The tracking camera tells a disinfection robot where it is, so its mount must not sway as the robot drives. Origin at the centre of the deck's top face, front toward −y.

- Camera: 108 x 24.5 x 12.5 mm, about 60 g, with two M3 threads in its back, 50 mm apart and 5 mm deep. Screws are M3 x 8.
- Its lenses look forward, 68 mm above the deck, with nothing in front of them.
- Deck: radius 159, 6 mm thick, with 4.3 mm holes at (±30, −120).
- A post stands at (0, −102) on a 24 mm washer, behind the camera.
- Stand and camera may not stick out past the deck's rim.
- The lamps above give reflected UV-C.
- Five a year.

Sway comes from bending at the root of an upright plate, so the stiffening goes there. A 4 mm plate, 110 mm wide, stands on a 4 mm foot and reaches 82 mm above the deck. A tapered rib runs up its front from the foot and stops 0.5 mm below the camera, where it cannot get into the view.

The foot's front edge follows the deck at radius 156, inside the rim. Its rear edge has an arc that leaves 1 mm round the post's washer. Two M4 bolts hold it through the deck's holes.

The camera's back lies flat on the plate. Two 3.4 mm holes let the M3 x 8 screws in from behind, and 4 mm of thread engages, short of the 5 mm depth. ASA is chosen because it stands up to sunlight better than ABS. UV-C is harsher, and in time makes even its surface chalky and brittle, so look for cracks at the plate's root whenever a lamp is changed. The part prints standing on its foot.

The part in FreeCAD (millimetres):

```python
"""Camera stand."""

import FreeCAD as App
import Part
from FreeCAD import Vector

LEFT, RIGHT = 1, -1
SIDES = (LEFT, RIGHT)


def pairs(*spots):
    """Each spot on the left, then its twin on the right."""
    return [(side * x, y) for x, y in spots for side in SIDES]


M3_CLEAR = 3.4
M4_CLEAR = 4.3
INNER_POST = (0, -102)
STAND_BOLTS = pairs((30, -120))
WASHER = (8.4, 24, 2)
STAND_HALF, STAND_R, STAND_REAR, STAND_T = 55, 156, -112, 4
STAND_FACE, STAND_H = -137, 82
TRACKER, TRACKER_Z, TRACKER_SCREWS = (108, 24.5, 12.5), 68, 50

# Foot: its front follows the disc's rim, its back clears the post's washer
foot = Part.makeCylinder(STAND_R, STAND_T).common(
    Part.makeBox(2 * STAND_HALF, STAND_R, STAND_T, Vector(-STAND_HALF, STAND_REAR - STAND_R, 0)))
foot = foot.cut(Part.makeCylinder(WASHER[1] / 2 + 1, STAND_T, Vector(*INNER_POST, 0)))
for x, y in STAND_BOLTS:
    foot = foot.cut(Part.makeCylinder(M4_CLEAR / 2, STAND_T, Vector(x, y, 0)))

# Plate, centre rib and the round boss at its root
plate = Part.makeBox(2 * STAND_HALF, STAND_T, STAND_H - STAND_T, Vector(-STAND_HALF, STAND_FACE, STAND_T))
rib_top = TRACKER_Z - TRACKER[1] / 2 - 0.5
rib_points = [(STAND_FACE, STAND_T), (STAND_FACE, rib_top), (STAND_FACE - 4, rib_top), (5 - STAND_R, STAND_T)]
rib_outline = Part.makePolygon([Vector(-STAND_T / 2, y, z) for y, z in rib_points + rib_points[:1]])
rib = Part.Face(rib_outline).extrude(Vector(STAND_T, 0, 0))
boss = Part.makeCone(7.5, 5.5, 5, Vector(0, STAND_FACE, STAND_T))
stand = foot.multiFuse([plate, rib, boss]).removeSplitter()
for side in SIDES:
    stand = stand.cut(Part.makeCylinder(
        M3_CLEAR / 2, STAND_T, Vector(side * TRACKER_SCREWS / 2, STAND_FACE, TRACKER_Z), Vector(0, 1, 0)))

result = stand
Part.show(result)
```
